In a robot's wrist this gear takes the tool's drive from a central shaft to a bevel pinion beside it. Datum: the outer face of the pinion's tapered bearing; distances run outward along the pinion's shaft.

- Pinion shaft: 20 mm, ends at 45.5 mm, with a 6 mm wide key from 13 to 31 mm and an M8 thread in its end.
- Bearing: only the inner ring turns, and it is 27 mm across. A fixed plate lies level with the datum around it, with screw heads 2.2 mm high.
- Mating gear: module 2, 25 teeth, 20°, 56 mm away, teeth from 3 to 21 mm.
- Another gear on the central shaft's axis, 54 mm across, turns at its own speed from 24 to 42 mm.
- 35 Nm at peaks, reversing, in oil; teeth cannot be ground.
- 1,500 yearly.

A centre distance of 56 mm and a mate of 25 teeth leave 31 teeth of module 2. They are 18 mm wide and stand at 3 to 21 mm, level with the mate and 0.8 mm clear of the plate's screw heads.

The gear also has to clamp the bearing. Its inner nose narrows to 26.8 mm, so it presses on the turning ring alone. Outward, a 32 mm hub runs on to 46 mm, half a millimetre past the end of the shaft. A washer and screw there press on the gear and not on the shaft. The hub passes the neighbouring gear with 56 − 27 − 16 = 13 mm to spare, and gives the key its full length.

The tooth force is 35 / 0.031 = 1.1 kN, or about 90 MPa of bending. Case-hardened 16MnCr5 bears that and resists wear. The teeth are hobbed slightly thin, as they are not ground after hardening.

The part in build123d (millimetres):

```python
"""Side gear 6. Its z starts at the hub's outer end, 46 mm from the datum, and runs back to the bearing; the X constants count from the wrist's centre, with the datum at -145."""

import math
from typing import NamedTuple
from build123d import *

PX, PY, PZ = Vector(1, 0, 0), Vector(0, 1, 0), Vector(0, 0, 1)


def square_to(at, out):
    """The plane at a point, square to a way; its x is the next axis (X: Y, Y: Z, Z: X)."""
    return Plane(at, x_dir=PX if abs(out.Z) > 0.99 else PY if abs(out.Y) < 0.01 else PZ, z_dir=out)


def polar(r, angle):
    return r * math.cos(math.radians(angle)), r * math.sin(math.radians(angle))


def oblong(u0, u1, v0, v1, corner=0):
    return [(u0, v0, corner), (u1, v0, corner), (u1, v1, corner), (u0, v1, corner)]


def span(profile):
    heights = [corner[1] for corner in profile]
    return min(heights), max(heights)


class Gear(NamedTuple):
    module: float
    teeth: int
    shift: float = 0
    pressure: float = 20

    @property
    def r(self):
        return self.module * self.teeth / 2

    @property
    def tip(self):
        return self.r + self.module * (1 + self.shift)


BACKLASH = 0.05  # modules in each spur mesh as hardened, half of it off either gear: 0.06 to 0.1 mm
SIDE_SPURS = {5: Gear(2, 35), 6: Gear(2, 31)}
KEYS = {14: (5, 3, 2.3), 17: (5, 3, 2.3), 20: (6, 3.5, 2.8), 24: (8, 4, 3.3), 25: (8, 4, 3.3), 30: (8, 3.1, 2), 32: (10, 5, 3.3)}  # DIN 6885: width, depth in shaft, depth in hub
PINION_SHAFT = 20
GEAR_FLOOR = -142
PINION_BEARING, PINION_SPAN = (20, 42, 15, 12), 21  # a fourth size is the width of a tapered roller bearing's cup
PINION_SPACERS_X = GEAR_FLOOR + PINION_BEARING[3]
PINION_CONES_X = (PINION_SPACERS_X - PINION_BEARING[2], PINION_SPACERS_X + PINION_SPAN + PINION_BEARING[2])  # their back faces
SPUR_FACE, SPURS_X, SPUR_HUB_END = 18, {5: -187, 6: -166}, -191
SIDE_GEAR_HUB = 32


def side_gear_blank(axis):
    """The gear on a pinion shaft, from the end washer to the bearing's inner ring."""
    low, end, hub, tip = SPURS_X[axis] - SPUR_HUB_END, PINION_CONES_X[0] - SPUR_HUB_END, SIDE_GEAR_HUB / 2, SIDE_SPURS[axis].tip
    return [(PINION_SHAFT / 2, 0, -0.5), (hub, 0, -0.5), (hub, low, 1), (tip, low), (tip, low + SPUR_FACE), (hub, low + SPUR_FACE, 1), (hub, end - 1.5), (13.4, end), (PINION_SHAFT / 2, end, -0.5)]


def PLAN(z):
    return Plane.XY.offset(z)


def left_of(a, b):
    way = (b - a).normalized()
    return Vector(-way.Y, way.X)


def outline(corners, inset=0):
    """A face through the corners, rounded or chamfered where they say so, with all sides moved in by inset."""
    points = [Vector(c[0], c[1]) for c in corners]
    sense = math.copysign(1, sum(a.cross(b).Z for a, b in zip(points, points[1:] + points[:1])))
    normals = [left_of(a, b) * sense for a, b in zip(points, points[1:] + points[:1])]
    points = [p + (normals[k - 1] + normals[k]) * (inset / (1 + normals[k - 1].dot(normals[k]))) for k, p in enumerate(points)]
    turns = []
    for k, p in enumerate(points):
        size = corners[k][2] if len(corners[k]) > 2 else 0
        back, on = (points[k - 1] - p).normalized(), (points[(k + 1) % len(points)] - p).normalized()
        if size > 0:
            r, half = max(size - inset * math.copysign(1, on.cross(back).Z * sense), min(size, 1)), math.radians(back.get_angle(on)) / 2
            turns.append([p + back * (r / math.tan(half)), p + (back + on).normalized() * (r / math.sin(half) - r), p + on * (r / math.tan(half))])
        else:
            turns.append([p - back * size, p - on * size] if size else [p])
    edges = []
    for turn_, following in zip(turns, turns[1:] + turns[:1]):
        if len(turn_) > 1:
            edges.append(Edge.make_three_point_arc(*turn_) if len(turn_) == 3 else Edge.make_line(*turn_))
        if (following[0] - turn_[-1]).length > 1e-6:
            edges.append(Edge.make_line(turn_[-1], following[0]))
    return Face(Wire(edges))


def revolved(profile, at=(0, 0, 0), out=PZ):
    return square_to(at, out).location * Solid.revolve(Plane.XZ * outline(profile), 360, Axis.Z)


def turn(profile, at=(0, 0, 0), out=PZ, mode=Mode.ADD):
    """Revolves a profile of (radius, height) corners about the way out."""
    add(revolved(profile, at, out), mode=mode)


def prism(view, corners, start, end, inset=0, mode=Mode.ADD):
    """Extrudes an outline between two levels of a view."""
    way = view(end).origin - view(start).origin
    extrude(view(start) * outline(corners, inset), way.length, way.normalized(), mode=mode)


def tooth_flank(gear, teeth, backlash):
    """Points (radius, half angle) up an involute flank; `teeth` is the gear's number of teeth."""
    pressure, pitch_r = math.radians(gear.pressure), gear.module * teeth / 2
    tip = pitch_r + gear.module * (1 + gear.shift)
    involute = lambda angle: math.tan(angle) - angle
    half = (gear.module * (math.pi / 2 + 2 * gear.shift * math.tan(pressure)) - backlash / 2) / (2 * pitch_r) + involute(pressure)
    root, base = tip - 2.25 * gear.module, pitch_r * math.cos(pressure)
    first, last = (math.sqrt(max(r, base) ** 2 - base ** 2) for r in (root, tip))
    radii = [root] * (root < base) + [math.hypot(base, first + (last - first) * k / 4) for k in range(5)]
    return [(r, math.degrees(half - involute(math.acos(min(1, base / r))))) for r in radii]


def flank_arcs(points, teeth):
    """Arcs up a flank, after a line where it starts inside the base circle; one arc is enough on a large wheel."""
    curve = points[-5:]
    foot = [Edge.make_line(*points[:2])] if len(points) > 5 else []
    return foot + [Edge.make_three_point_arc(*three) for three in ([curve[::2]] if teeth > 70 else [curve[:3], curve[2:]])]


def cut_teeth(gear, z0, z1):
    """Cuts a spur gear's gaps into its blank; a tooth stands on +x."""
    flank, pitch = tooth_flank(gear, gear.teeth, BACKLASH * gear.module), 360 / gear.teeth
    rising, falling = [Vector(*polar(r, a), z0) for r, a in flank], [Vector(*polar(r, pitch - a), z0) for r, a in flank]
    beyond = Vector(*polar(gear.tip + gear.module, pitch / 2), z0)
    gap = Face(Wire([*flank_arcs(rising, gear.teeth), Edge.make_line(rising[-1], beyond), Edge.make_line(beyond, falling[-1]), *flank_arcs(falling, gear.teeth)[::-1], Edge.make_line(falling[0], rising[0])]))
    with PolarLocations(0, gear.teeth):
        add(Solid.extrude(gap, PZ * (z1 - z0)), mode=Mode.SUBTRACT)


def cut_hub_keyway(shaft, z0, z1):
    width, _, depth = KEYS[round(shaft)]
    prism(PLAN, oblong(0, shaft / 2 + depth, -width / 2, width / 2), z0, z1, mode=Mode.SUBTRACT)


blank = side_gear_blank(6)
gear = SIDE_SPURS[6]
shaft = PINION_SHAFT

with BuildPart() as piece:
    turn(blank)
    cut_teeth(gear, *span([corner for corner in blank if corner[0] == gear.tip]))
    cut_hub_keyway(shaft, *span(blank))

result = piece.part
```
